The arm of a tilting cradle is a box beam, 150 mm wide and 82 mm high, welded to the middle of an upright joint plate. The plate's edge stands above the beam, and a row of screws clamps it there. Stiffen that edge.

- The plate rises 38 mm above the beam's top and is 17.5 mm thick when finished.
- The screws are M10 with heads 16 mm across, in a row 22 mm above the beam, at the middle and 100 mm to either side. They are put in from the beam's side, with a straight key. The beam's top runs level for 75 mm from the plate, then slopes up and crosses the middle screw's line 100 mm from the plate.
- At the joint the beam carries 535 N·m of bending and 2,500 N·m of peak twist.
- Two arms per machine. The shop wants no machining on this piece.

Small ribs in the corner between beam and plate tie the free edge back to the beam. Two per arm are set 50 mm either side of the middle, halfway between the screws. At 9.53 mm thick, each leaves 37 mm to the nearest screw heads, so every key has a straight way in. The middle screw takes a short bit, since the rising beam leaves only 90 mm in front of its head.

The rib is 34 mm high, which ends 4 mm below the plate's top edge and leaves a ledge for the weld. It runs 36 mm along the beam, so its slope is close to 45° and both legs get about the same length of weld. The two tips are cut off 3 mm wide, because a feather edge would melt.

The bending puts about 535 / 0.082 = 6.5 kN into the beam's top wall, and the ribs spread that over more of the plate.

It is mild steel, like the plates it joins, and is cut by laser, with no machining. Its inner corner is cut off by 10 mm at 45°, in the same laser cut, because the weld that joins beam and plate already lies there. With a square corner, a 6 mm bead would hold the rib 3 mm off both. The cut clears that bead by nearly 3 mm, and leaves 26 and 24 mm of leg to weld.

The model, in CadQuery:

```python
"""Arm gusset. The origin is where the cradle's tilt and table axes cross, with y out along the beam and z up.
The rib is drawn at x = 0; the two of an arm go 50 to either side."""

import cadquery as cq

T10 = 9.53

PAD = 1.5  # the faced joint stands this far proud of the side walls of the cradle's box
FACED = 17.5
BOX_Y = 158
END_FACE = BOX_Y + PAD
ARM_START = END_FACE + FACED
BEAM_TOP = -161

# The inner corner is cut off to clear the weld between beam and plate
gusset = (
    cq.Workplane("YZ", origin=(0, ARM_START, BEAM_TOP))
    .polyline([(10, 0), (36, 0), (36, 3), (3, 34), (0, 34), (0, 10)])
    .close()
    .extrude(T10 / 2, both=True)
)

result = gusset
```
